- Guards a roughness pickup's stylus arm and carries the skid's shoe ahead of the barrel.
- Datum, mm: x forward from the barrel's front face; heights from the arm's axis, 4.9 above the work.
- Barrel: axis 3.1 above the arm's, ⌀9.5, bore ⌀8.7. Inside, a fork 5 wide starts at x −2.5; moving parts start at x −5.
- Arm: ⌀1, reaching x 19.6, pivoted at x −10. Stops must let the stylus move at least ±0.16.
- Stylus: ⌀0.38 with a ⌀0.7 head, dropped in from above at x 18.6.
- Shoe: outside ⌀3, bore ⌀2.3, x 16.7–21.3; a cap fills the last 1.0.
- Force spring ⌀1.7 stands on the arm at x −2.2 under an M2.5 x 2.5 screw, reached from above.
- Must enter an 8 mm bore by 12.
- Push on the shoe: 5 N. Yearly need: 1,500.

The arm lies 3.1 mm off the barrel's axis, so the nose is turned on two centres: a ⌀8.66 plug for the barrel, then a ⌀2.8 tube round the arm. The tube flares into the plug over 2.5 mm. That leaves the stylus 16.1 mm ahead of the flare for bores. Two flats 4.96 mm apart key the plug in the fork and set the stylus upright.

In 303 the tube carries the push easily: 5 × 18/1.79 = 50 MPa at its root.

A ⌀2.26 spigot, 3.5 mm long, takes the shoe. Its ⌀1.6 bore is also the arm's stop and allows about ±0.27 mm at the stylus. Behind x 12.2 the bore widens to ⌀1.8. A window in the spigot's top lets the stylus in, and a ⌀1.2 hole lets its tip out.

The M2.5 thread in the plug continues as a ⌀2.05 bore that guides the spring. A ⌀1.8 hole from the front breaks into it.

The part in build123d (millimetres):

```python
"""Pickup nose. Its origin lies on the tube's axis, in the barrel's front face. Its x points rearward, so the brief's forward x is negative here."""

import math
from build123d import *

PICKUP_Z = 8  # height of the barrel's axis above the work
BARREL_D = 9.5
BARREL_BORE = 8.7
GLUE_GAP = 0.04
TUBE_D, TUBE_Z, TUBE_L, FLARE_L, FLARE_R, FLARE_D = 2.8, -3.1, 16.7, 2.5, 2.75, 9.2
TUBE_BORE, SPIGOT_D, SPIGOT_BORE, SPIGOT_L, NOSE_PLUG_L = 1.8, 2.3, 1.6, 3.5, 4.5  # inside of the nose
TONGUE_X = 2.5  # from here the plug has two flats, which key it in the frame's fork
SEAM_EDGE = 0.15  # chamfer of the tube's end, at its seam with the shoe
SIGHT_D, SIGHT_AT = 1.8, (1, 1)
SHOE_D = 3
SHOE_L = 4.6
SHOE_X = -TUBE_L - SHOE_L
SHOE_WINDOW_X, SHOE_WINDOW_L, SHOE_WINDOW_W, SHOE_WINDOW_R = 2.9, 2, 1.2, 0.5
STYLUS_X = -18.6
STYLUS_HOLE = 1.2
TRIM_X = 2.2
TRIM_D = 2.5
TRIM_DEEP = 3.2
TRIM_CORE = 2.05
FORK_W = 5
CHAMFER = 0.2
STANDING = (Align.CENTER, Align.CENTER, Align.MIN)
CUT = Mode.SUBTRACT


def tan(degrees):
    return math.tan(math.radians(degrees))


def both(half):
    return -half, half


def block(x, y, z, mode=Mode.ADD):
    """A box between two limits on each axis."""
    with Locations((sum(x) / 2, sum(y) / 2, sum(z) / 2)):
        Box(abs(x[1] - x[0]), abs(y[1] - y[0]), abs(z[1] - z[0]), mode=mode)


def rod(d, start, way, length, mode=Mode.ADD):
    with Locations(Plane(start, z_dir=way)):
        Cylinder(d / 2, length, align=STANDING, mode=mode)


def bore(d, start, way, depth):
    rod(d, start, way, depth, CUT)


def drilled(d, start, way, depth):
    """A blind hole that ends in the drill's point."""
    bore(d, start, way, depth)
    with Locations(Plane(start, z_dir=way).offset(depth)):
        Cone(d / 2, 0, d / 2 / tan(59), align=STANDING, mode=CUT)


def drafted(x, y, z, taper, radius=0, mode=Mode.ADD):
    """A block that has its sizes at z[0] and narrows by the taper toward z[1]."""
    with BuildPart(mode=Mode.PRIVATE) as prism:
        block(x, y, z)
        if radius:
            fillet(prism.edges().filter_by(Axis.Z), radius)
        if taper:
            draft(prism.faces().filter_by(Axis.Z, reverse=True), Plane((0, 0, z[0]), z_dir=(0, 0, z[1] - z[0])), taper)
    add(prism.part, mode=mode)


def around(middle, size):
    return middle - size / 2, middle + size / 2


def stylus_ways(x, window):
    """The window over the stylus and the hole under it, with the shoe's front face at x."""
    bore(STYLUS_HOLE, (x + STYLUS_X - SHOE_X, 0, 0), (0, 0, -1), PICKUP_Z)
    drafted([x + end for end in window], both(SHOE_WINDOW_W / 2), (0, SHOE_D), 0, SHOE_WINDOW_R, CUT)


plug_d, r = BARREL_BORE - GLUE_GAP, TUBE_D / 2
spigot_r = (SPIGOT_D - GLUE_GAP) / 2
with BuildPart() as nose:
    with BuildSketch(Plane.XZ):
        with BuildLine():
            Polyline((0, r + FLARE_L), (0, 0), (-TUBE_L - SPIGOT_L, 0), (-TUBE_L - SPIGOT_L, spigot_r), (-TUBE_L, spigot_r),
                     (-TUBE_L, r - SEAM_EDGE), (SEAM_EDGE - TUBE_L, r), (-FLARE_L, r))
            RadiusArc((-FLARE_L, r), (0, r + FLARE_L), -FLARE_R)
        make_face()
    revolve(axis=Axis.X)
    rod(FLARE_D, (0, 0, -TUBE_Z), (-1, 0, 0), 2 * TUBE_L, Mode.INTERSECT)
    rod(plug_d, (0, 0, -TUBE_Z), (1, 0, 0), NOSE_PLUG_L)
    chamfer(nose.faces().sort_by(Axis.X)[-1].edges(), CHAMFER)
    bore(SPIGOT_BORE, (NOSE_PLUG_L, 0, 0), (-1, 0, 0), 2 * TUBE_L)
    drilled(TUBE_BORE, (NOSE_PLUG_L, 0, 0), (-1, 0, 0), TUBE_L)
    bore(TRIM_CORE, (TRIM_X, 0, 0), (0, 0, 1), BARREL_D)  # guides the force spring
    bore(TRIM_D, (TRIM_X, 0, plug_d / 2 - TUBE_Z), (0, 0, -1), TRIM_DEEP)
    drilled(SIGHT_D, (-TRIM_X, SIGHT_AT[0], SIGHT_AT[1] - TUBE_Z), (1, 0, 0), 2 * TRIM_X)
    for side in (-1, 1):
        block((TONGUE_X, NOSE_PLUG_L), (side * (FORK_W - GLUE_GAP) / 2, side * BARREL_D), both(BARREL_D), CUT)
    stylus_ways(SHOE_X, around(SHOE_WINDOW_X, SHOE_WINDOW_L))

result = nose.part
```
